This is the load floor of a hire carrier: 500 kg of slabs or bags, spread over it, outdoors, and every kilogram of the machine counts.

It covers a frame of 30 mm square tube, 1,270 x 900 mm outside. From the frame's centre (x forward), cross ribs of the same tube lie at x = -295, 25 and 345.

Side rails stand directly on the frame, so the floor must let them through. Their 20 mm posts are at x = -310 and 345, and their 22 mm rear feet at x = -620, all centred 439 mm either side of the centreline. Two threaded bosses, 15.8 mm across, come up through it at x = 620, 382 either side of the centreline.

The load spreads to 4.3 kPa. The widest clear bay is 295 mm, between the rear tube and the first rib. A simply supported strip of 2 mm plate sees 70 MPa there. Each further millimetre of thickness would add 9 kg, so I stay at 2 mm and use S355 to resist dents. A heavy load on one small spot can still mark it.

The edges are notched 20.6 mm wide for the rail posts, and the rear corners are cut out for the rail feet, so the rails are welded to tube and not to thin sheet. Two 16 mm holes take the bosses.

There are also two 44 x 72 mm openings on the centreline and a 16 mm hole near the right edge, towards the rear. All of it is one laser cut. The plate is stitch-welded to the frame.

CAD program (FreeCAD, mm):

```python
"""Deck plate."""

import FreeCAD as App
import Part
from FreeCAD import Vector

RIGHT, LEFT = -1, 1
SIDES = (RIGHT, LEFT)
DECK_L = 1270
DECK_W = 900
DECK_T = 2
DECK_TUBE = 30
OPENING, OPENING_R, OPENING_XS = (44, 72), 6, (-250, 283)
DECK_HOLE, DECK_HOLE_D = (-370, -395), 16
RAIL_D = 22
RAIL_POST_D = 20
RAIL_POST_XS = (-310, 345)
RAIL_FRONT = 649
FOOT_PLAY = 0.6
HEAD_X = DECK_L / 2
BUMPER_BOLT_Y = 382
BUMPER_BOSS_D = 16
BUMPER_BOLT_XS = (HEAD_X - DECK_TUBE / 2, RAIL_FRONT)


def disc(d, x, y):
    return Part.makeCylinder(d / 2, DECK_T, Vector(x, y, 0))


def rounded_block(length, width, r, x, y):
    block = Part.makeBox(length, width, DECK_T, Vector(x - length / 2, y - width / 2, 0))
    uprights = [e for e in block.Edges if e.BoundBox.ZLength > DECK_T / 2]
    return block.makeFillet(r, uprights)


def slot(length, width, x, y):
    """Slot along y, by its overall length."""
    r = width / 2
    h = length / 2 - r
    a, b = Vector(x + r, y - h, 0), Vector(x + r, y + h, 0)
    c, d = Vector(x - r, y + h, 0), Vector(x - r, y - h, 0)
    outline = Part.Wire([
        Part.LineSegment(a, b).toShape(),
        Part.Arc(b, Vector(x, y + h + r, 0), c).toShape(),
        Part.LineSegment(c, d).toShape(),
        Part.Arc(d, Vector(x, y - h - r, 0), a).toShape(),
    ])
    return Part.Face(outline).extrude(Vector(0, 0, DECK_T))


plate = Part.makeBox(DECK_L, DECK_W, DECK_T, Vector(-DECK_L / 2, -DECK_W / 2, 0))

cutouts = [rounded_block(*OPENING, OPENING_R, x, 0) for x in OPENING_XS]
cutouts.append(disc(DECK_HOLE_D, *DECK_HOLE))
for side in SIDES:
    cutouts.append(disc(BUMPER_BOSS_D, BUMPER_BOLT_XS[0], side * BUMPER_BOLT_Y))
    for x in RAIL_POST_XS:
        cutouts.append(slot(RAIL_D + RAIL_POST_D + FOOT_PLAY, RAIL_POST_D + FOOT_PLAY, x, side * DECK_W / 2))
    cutouts.append(rounded_block(DECK_TUBE + RAIL_D + FOOT_PLAY, 2 * RAIL_D + FOOT_PLAY, (RAIL_D + FOOT_PLAY) / 2,
                                 -DECK_L / 2, side * DECK_W / 2))

result = plate.cut(cutouts)
Part.show(result)
```
